The far side of an equipment cabinet needs a removable panel, flush with the painted skin beside it, which is 1.52 thick. The skin leaves a gap 470 wide over its whole height of 497.5. The gap is open at the bottom, and 0.8 above the skin's top runs a band that is flush with it. Behind the gap's two upright edges stand steel posts, and their M4 threads for the panel lie 226.5 to each side of the middle, at 68, 248 and 428 over the lower edge. A fan of 92 x 92 behind the panel moves the cabinet's air. Its centre is 170 from the middle, toward the front, and 240 over the lower edge. Fingers must not reach it. The panel carries no load, is taken off only for service and gets wiped daily; 50 are made each year.

Since the posts back both long edges, the panel can stay a flat sheet without flanges. I cut it by laser from DC01, 1.52 thick like the skin, so that the faces are flush, and powder coat it.

It is 468 wide, which leaves 1 mm on each side for coating and fitting. Six holes of 5.5 take M4 screws. The play is there because the threads sit in a welded frame.

In front of the fan are ten slots, 82 long and 4 wide at a pitch of 10. That width keeps fingers out, and together they open about 3,200 mm². The strips of 6 between them keep the field stiff. All of it comes off the laser in one go, with no separate grille to clean behind.

The model, in CadQuery:

```python
"""Service panel. Closes the far side; drawn flat, y up from the floor."""

import cadquery as cq

SKIN_T = 1.52
WIDE = {4: 5.5, 6: 7, 8: 10}  # clearance holes where a weldment, a rolled or a formed piece sets the place
SKIN_Z, SKIN_TOP = 212, 709.5
POST_X = 234.5
VENT_W = 4
SKIN_SCREW_ZS, SKIN_SCREW_OFF = (280, 460, 640), 8  # far side
FAN_X = -170
FAN_Z = 452
FAN = 92


def far_side_screws(off):
    return [(side * (POST_X + off), z) for side in (-1, 1) for z in SKIN_SCREW_ZS]


panel = (
    cq.Workplane("XY")
    .center(0, (SKIN_Z + SKIN_TOP) / 2)
    .rect(2 * POST_X - 1, SKIN_TOP - SKIN_Z)
    .extrude(SKIN_T)
    .edges("|Z")
    .fillet(2)
    .faces(">Z")
    .workplane(origin=(0, 0, 0))
    .pushPoints(far_side_screws(-SKIN_SCREW_OFF))
    .hole(WIDE[4])
    .faces(">Z")
    .workplane(origin=(FAN_X, FAN_Z, 0))
    .rarray(1, 10, 1, 10)
    .slot2D(FAN - 10, VENT_W)
    .cutThruAll()
)

result = panel
```
